The eccentric of a rolling-piston compressor shakes its shaft at 2,880 rpm. Two weights on the motor's rotor balance it; this brief covers the one at the end near the pump.

- Unbalance: 3.3 to 3.5 kg mm including its screws, pointing away from the eccentric (called 0° here).
- Seat: the rotor's aluminium end ring, 68 mm outside and 42 mm inside, with M4 threads 8 mm deep at 27 mm radius, at −60, 0 and 60°.
- Inside it stands a fixed bearing hub of 36 mm diameter.
- Outside it lies the motor's winding, with a bore of 72 mm.
- A fixed steel cover lies 24 mm from the ring's face, across the screws' circle.
- Surroundings: hot oil and helium, and the stray field of the motor.

Nobody can retighten anything once the capsule is welded. The yearly number is 400.

I need much unbalance in a narrow ring of space, so the weight is half a ring that nearly fills it: 68 mm outside, 39 mm inside and 19.2 mm high. It clears the hub by 1.5 mm, the winding by 2 mm and the cover by 4.8 mm.

Its 21.7 cm³ of brass weigh 184 g, with the centre of mass 17.4 mm from the axis: 3.2 kg mm. Three steel screws with lock washers add about 0.15, which makes 3.35.

Brass is denser than steel, and it is not magnetic, so it does not draw the motor's stray field.

The screw heads are sunk in 8 mm counterbores. On the surface, 4 mm heads on 1.8 mm washers would reach 25 mm and strike the cover at 24. The 11.5 mm left under them suits M4 × 20 screws, which enter the ring by 6.7 mm. At speed the weight pulls outward with 0.00335 × 302² = 305 N, about 100 N for each screw.

It is milled from flat bar, which needs no tooling of its own.

The part in FreeCAD (millimetres):

```python
"""Lower weight."""

import math
import FreeCAD as App
import Part
from FreeCAD import Vector

CLEAR = {3: 3.4, 4: 4.5, 5: 5.5, 6: 6.6, 8: 8.5}
END_RING_D = 68
WEIGHT_BORE = 39
WEIGHT_CORNER = 1
LOWER_WEIGHT_H = 19.2
WEIGHT_SCREW_R, WEIGHT_SCREW_ANGLES, WEIGHT_SINK_D, WEIGHT_GRIP = 27, (-60, 0, 60), 8, 11.5


def polar(r, angle):
    return r * math.cos(math.radians(angle)), r * math.sin(math.radians(angle))


WEIGHT_SCREWS = [polar(WEIGHT_SCREW_R, a) for a in WEIGHT_SCREW_ANGLES]


def holes(shape, d, places, z0, z1):
    for x, y in places:
        shape = shape.cut(Part.makeCylinder(d / 2, z1 - z0, Vector(x, y, z0)))
    return shape


def balance_weight(high):
    """Half a ring; the face at z = 0 lies on the rotor."""
    ro, ri = END_RING_D / 2, WEIGHT_BORE / 2
    plan = Part.Wire([
        Part.Arc(Vector(0, -ro, 0), Vector(ro, 0, 0), Vector(0, ro, 0)).toShape(),
        Part.LineSegment(Vector(0, ro, 0), Vector(0, ri, 0)).toShape(),
        Part.Arc(Vector(0, ri, 0), Vector(ri, 0, 0), Vector(0, -ri, 0)).toShape(),
        Part.LineSegment(Vector(0, -ri, 0), Vector(0, -ro, 0)).toShape(),
    ])
    weight = Part.Face(plan).extrude(Vector(0, 0, high))
    # the four upright edges of the flat ends
    corners = [e for e in weight.Edges
               if abs(e.CenterOfMass.x) < 1e-4 and abs(e.CenterOfMass.z - high / 2) < 1e-4]
    weight = weight.makeFillet(WEIGHT_CORNER, corners)
    return holes(weight, CLEAR[4], WEIGHT_SCREWS, 0, high)


weight = balance_weight(LOWER_WEIGHT_H)
weight = holes(weight, WEIGHT_SINK_D, WEIGHT_SCREWS, WEIGHT_GRIP, LOWER_WEIGHT_H)

result = weight
Part.show(result)
```
